This upper arm joins a packaging robot's shoulder to its elbow, 300 mm away. Datum: shoulder axis on the underside, x toward the elbow, z up.

- Shoulder gear, from below: 110 mm rim, face at z = 2, twelve M4 on 102 mm. Grease must not leak past the screws.
- Elbow gear, from above at x = 300: 90 mm rim, face at z = 70, twelve M3 on 84 mm, with 10.5 mm of screw past the face.
- Stop block below: 8 mm dowel at x = 68, two M6 at x = 65, y = ±11.
- Stop post above: x = 230, 20 mm across, M8.
- End covers: four M3 each, y = ±54.5, z = 6.5 and 65.5.
- Two M8 lifting eyes on top: x = -20, y = ±41.
- Bending 258 N m; 10 kg at x = 600 may sag 0.1 mm through this link.
- Width up to 132 mm; a cover swings past.
- 1,000 a year.

Between its two gears the link needs only a stiff, straight box, so I extrude it in 6063-T6, saw it to 412 mm and mill the gear seats.

The box is 128 by 72 mm with 12 mm sides. Its second moment is about 3.3 million mm⁴, so 98 N at x = 600 sags 98 × 6.3e7 / (70,000 × 3.3e6) = 0.03 mm through this link.

Screws set the other walls. The floor is 18 mm: 16 remain over the shoulder seat, and the M4 holes end after 13.6, so no grease gets through. The roof is 14 mm: 12 remain under the elbow seat, tapped right through to use all 10.5 mm of each M3 screw.

Both seats are 2 mm deep and centre the gears' rims. The stop post has a 3 mm seat, so its thread does not take the shear.

The part in CadQuery (millimetres):

```python
"""Inner link."""

import math
import cadquery as cq


def top(z):
    return cq.Workplane("XY", origin=(0, 0, z))


def under(z):
    return cq.Workplane(cq.Plane((0, 0, z), (1, 0, 0), (0, 0, -1)))


def front(x):
    return cq.Workplane("YZ", origin=(x, 0, 0))


def back(x):
    return cq.Workplane(cq.Plane((x, 0, 0), (0, -1, 0), (-1, 0, 0)))


def polar(r, angle):
    return r * math.cos(math.radians(angle)), r * math.sin(math.radians(angle))


def bolt_circle(d, count, start=0):
    return [polar(d / 2, start + 360 * k / count) for k in range(count)]


PITCH = {3: 0.5, 4: 0.7}
RUN_OUT = 3  # pitches that a blind hole is drilled past its thread
LEAD_IN = 0.5  # chamfer on seats and spigots
DOWEL_D = 8
INNER_REACH = 300
SHOULDER_RING_D, SHOULDER_RING_PCD, SHOULDER_SCREW = 110, 102, 4
ELBOW_RING_D, ELBOW_RING_PCD, ELBOW_SCREW = 90, 84, 3
RING_SCREWS = 12
GEAR_SEAT = 2


def ring_bolts(ring_pcd):
    return bolt_circle(ring_pcd, RING_SCREWS, 180 / RING_SCREWS)


STOP_W = 50
STOP_PITCH = 22
STOP_SCREW_X = -3
ELBOW_BUFFER_H = 4
SLEEVE_D = 20
SLEEVE_SUNK = 3
SHOULDER_STOP_R, ELBOW_STOP_R = 68, 58
ELBOW_STOP_Y = (STOP_W + SLEEVE_D) / 2 + ELBOW_BUFFER_H
ELBOW_SLEEVE_R = math.hypot(ELBOW_STOP_R, ELBOW_STOP_Y)

WIDTH, HEIGHT = 128, 72
REAR, NOSE = -58, INNER_REACH + 54
FLOOR, ROOF, SIDE = 18, 14, 12
SCREW_Y = 54.5
LINK_BULGE, LINK_R, LINK_GUSSET = 3, 5, 6
GROOVE_Z, GROOVE_W, GROOVE_DEPTH = 20, 1.6, 0.8
CAP_SCREW_Z = 6.5
CAP_POINTS = [(s * SCREW_Y, z) for s in (-1, 1) for z in (CAP_SCREW_Z, HEIGHT - CAP_SCREW_Z)]


def blind(part, face, points, d, depth):
    """Blind threads, with the core drilled on past them."""
    return (
        part.copyWorkplane(face)
        .pushPoints(points)
        .cboreHole(d - PITCH[d], d, depth, depth + RUN_OUT * PITCH[d])
    )


def link_outline(inset=0):
    """A link seen from its end: flat top and underside, bowed flanks."""
    half, z0, z1 = WIDTH / 2 - inset, inset, HEIGHT - inset
    edge = half - LINK_BULGE
    return (
        front(REAR)
        .moveTo(-edge, z0)
        .lineTo(edge, z0)
        .threePointArc((half, HEIGHT / 2), (edge, z1))
        .lineTo(-edge, z1)
        .threePointArc((-half, HEIGHT / 2), (-edge, z0))
        .close()
        .extrude(NOSE - REAR)
        .edges("|X")
        .fillet(LINK_R - inset)
    )


grooves = (
    front(REAR)
    .center(0, GROOVE_Z)
    .rect(WIDTH, GROOVE_W)
    .extrude(NOSE - REAR)
    .cut(link_outline(GROOVE_DEPTH))
)
room = (
    front(REAR)
    .center(0, (FLOOR + HEIGHT - ROOF) / 2)
    .rect(WIDTH - 2 * SIDE, HEIGHT - FLOOR - ROOF)
    .extrude(NOSE - REAR)
    .edges("|X and >Z")
    .chamfer(LINK_GUSSET)
    .edges("|X and <Z")
    .fillet(LINK_GUSSET / 2)
)
part = link_outline().cut(grooves).cut(room)

# round gear seats with their lead-ins
part = (
    part.copyWorkplane(under(0))
    .pushPoints([(0, 0)])
    .hole(SHOULDER_RING_D, GEAR_SEAT)
    .faces("<Z")
    .edges("%CIRCLE")
    .chamfer(LEAD_IN)
)
part = (
    part.copyWorkplane(top(HEIGHT))
    .pushPoints([(INNER_REACH, 0)])
    .hole(ELBOW_RING_D, GEAR_SEAT)
    .faces(">Z")
    .edges("%CIRCLE")
    .chamfer(LEAD_IN)
)

# gear screws
part = blind(part, under(GEAR_SEAT), ring_bolts(SHOULDER_RING_PCD), SHOULDER_SCREW, 11.5)
part = (
    part.copyWorkplane(top(HEIGHT - GEAR_SEAT))
    .pushPoints([(INNER_REACH + x, y) for x, y in ring_bolts(ELBOW_RING_PCD)])
    .hole(ELBOW_SCREW, ROOF - GEAR_SEAT)
)

# the seat of the stop sleeve in the roof with the thread under it, and the eyes
part = (
    part.copyWorkplane(top(HEIGHT))
    .pushPoints([(INNER_REACH - ELBOW_SLEEVE_R, 0)])
    .cboreHole(8, SLEEVE_D, SLEEVE_SUNK, ROOF)
    .copyWorkplane(top(HEIGHT))
    .pushPoints([(-20, 41), (-20, -41)])
    .hole(8, ROOF)
)

# for the screws and the dowel of a stop block
part = (
    part.copyWorkplane(under(0))
    .pushPoints([(SHOULDER_STOP_R + STOP_SCREW_X, s * STOP_PITCH / 2) for s in (-1, 1)])
    .hole(6, FLOOR)
    .copyWorkplane(under(0))
    .pushPoints([(SHOULDER_STOP_R, 0)])
    .hole(DOWEL_D, FLOOR)
)

# cap screws
for face in (front(NOSE), back(REAR)):
    part = blind(part, face, CAP_POINTS, 3, 7)

result = part
```
